A small tracked robot needs a top surface for its battery, electronics and attachments. The same piece is the only tie between the robot's two sides. Datum: the centre of the piece, x to the tail, y across, in mm.

- It rests on two flat ledges, from y 57 to 75 on each side and x -77 to 73. Beyond y 75 the ledges curve down. The inner front corner of each is cut off, 14 mm along both edges.
- M4 threads in the ledges at x ±62.5, y ±67. The screws must set the sides parallel.
- 4 mm holes through the ledges for M3 screws, at x ±32.5, y ±67 and at x ±40 and ±55, y ±62.5.
- The floor carries the robot at y ±104.
- Load: 12 kg, centred, up to 50 mm above the surface.
- Usable area at least 170 x 110; nothing ahead of x -113 or behind x 135.
- Fixings for M3 hardware, one standard servo (body 40 x 20, screws on 10 x 48 to 49.5) and two micro servos (body 23 x 12, screws 28 apart).
- Leads pass through to the motors below, where they end in XT30 plugs, 10.2 x 5.2.
- Dry rooms; 2,000 a year.

A flat plate does all of this, so I cut it by laser from 3 mm 5052-H32 and anodise it. It measures 198 x 149 mm; the width stops 0.5 mm short of where the ledges start to curve.

With 118 N in the middle and the floor's support 104 mm to each side, the bending moment is 59 x 104 = 6.1 N m. Along the centreline the openings leave about 129 mm of metal, so the stress is 6,100 / (129 x 9 / 6) = 32 MPa, against a yield of 193.

The four M4 holes are 4.3 mm, a close fit, because they align the sides. The standard servo gets a 21 x 41 mm window with 3.5 mm wide screw notches that cover both screw spacings. Each end has a 12.5 x 24 mm window for a micro servo. Thirty-six 3.8 mm holes in four clusters take M3 hardware with some play, and two 10 mm holes pass bare leads. The motors' plugs are 10.2 mm wide and don't go through these: their leads take a servo window that is free, or get their plugs after threading.

CAD program (CadQuery, mm):

```python
"""Deck."""

import math

import cadquery as cq

SHEET = 3
M4_CLEAR = 4.3
DECK_L, DECK_W, DECK_R = 198, 149, 10
CLUSTER_X, CLUSTER_Y = 47.5, 55.5  # four like clusters of accessory holes
CLUSTER = [(7.5, 7), (7.5, -7), (15, 11.5), (15, -11.5), (15, -19.5)]  # mirrored in x; y counts outward
DECK_SCREWS = [(x * (CLUSTER_X + CLUSTER[2][0]), y * (CLUSTER_Y + CLUSTER[2][1])) for x in (-1, 1) for y in (-1, 1)]
QUARTERS = [(x, y) for x in (-1, 1) for y in (-1, 1)]
ACCESSORY_HOLES = [hole for i, j in QUARTERS for x, y in CLUSTER for k in (-1, 1) if (hole := (i * CLUSTER_X + k * x, j * (CLUSTER_Y + y))) not in DECK_SCREWS]
DECK_HOLE_D, DECK_SMALL_D = 3.8, 3
DECK_HOLES = [(-30.5, -26.5), (46, 47.5), (46.5, -27)]
DECK_SMALL_HOLES = [(-58.5, 25), (-38, 24.5), (-31, 25), (-62.5, -25), (-50, -18), (-23, -18), (-16, -25.5)]
DECK_SHORT_SLOT = [(-32.5, 44), (-30, 48)]  # starts on an accessory hole
CORNER_HOLE, CORNER_SLOT, CORNER_SLOT_L = (89, 64.5), (81, 57.5), 19
CABLE_HOLE_D, CABLE_HOLES = 10, [(-58.5, 0), (55.5, 0)]
CROSS_SLOT_X, CROSS_SLOT_L = -46, 31
SERVO_X, SERVO_WINDOW, SERVO_SCREWS, SERVO_NOTCH = 7, (21, 41), (10, 49.5), 3.5  # standard servo, screws on 10 x 48 to 49.5
MICRO_X, MICRO_WINDOW, MICRO_SCREWS, MICRO_NOTCH = 75.5, (12.5, 24), 28, 2.5  # 9 g micro servo, screws 28 apart

MICROS = [(-MICRO_X, 0), (MICRO_X, 0)]
round_holes = [hole for hole in ACCESSORY_HOLES if hole != DECK_SHORT_SLOT[0]]
corner_holes = [(i * CORNER_HOLE[0], j * CORNER_HOLE[1]) for i, j in QUARTERS]

deck = (
    cq.Workplane("XY")
    .rect(DECK_L, DECK_W)
    .extrude(SHEET)
    .edges("|Z")
    .fillet(DECK_R)
    .faces(">Z")
    .workplane(origin=(0, 0, 0))
    .pushPoints(round_holes + DECK_HOLES + corner_holes)
    .hole(DECK_HOLE_D)
    .pushPoints(DECK_SCREWS)
    .hole(M4_CLEAR)
    .pushPoints(DECK_SMALL_HOLES)
    .hole(DECK_SMALL_D)
    .pushPoints(CABLE_HOLES)
    .hole(CABLE_HOLE_D)
)

(x0, y0), (x1, y1) = DECK_SHORT_SLOT
deck = (
    deck.pushPoints([((x0 + x1) / 2, (y0 + y1) / 2)])
    .slot2D(math.hypot(x1 - x0, y1 - y0) + DECK_HOLE_D, DECK_HOLE_D, math.degrees(math.atan2(y1 - y0, x1 - x0)))
    .cutBlind(-SHEET)
)

for i, j in QUARTERS:
    deck = (
        deck.pushPoints([(i * CORNER_SLOT[0], j * CORNER_SLOT[1])])
        .slot2D(CORNER_SLOT_L, DECK_SMALL_D, -45 * i * j)
        .cutBlind(-SHEET)
    )

deck = deck.pushPoints([(CROSS_SLOT_X, 0)]).slot2D(CROSS_SLOT_L, DECK_SMALL_D, 90).cutBlind(-SHEET)

servo_window = cq.Workplane("XY").center(SERVO_X, 0).rect(*SERVO_WINDOW).extrude(SHEET).edges("|Z").fillet(1)
deck = (
    deck.cut(servo_window)
    .pushPoints([(SERVO_X - SERVO_SCREWS[0] / 2, 0), (SERVO_X + SERVO_SCREWS[0] / 2, 0)])
    .slot2D(SERVO_SCREWS[1] + SERVO_NOTCH, SERVO_NOTCH, 90)
    .cutBlind(-SHEET)
)

micro_windows = cq.Workplane("XY").pushPoints(MICROS).rect(*MICRO_WINDOW).extrude(SHEET).edges("|Z").fillet(1)
deck = (
    deck.cut(micro_windows)
    .pushPoints(MICROS)
    .slot2D(MICRO_SCREWS + MICRO_NOTCH, MICRO_NOTCH, 90)
    .cutBlind(-SHEET)
)

result = deck
```
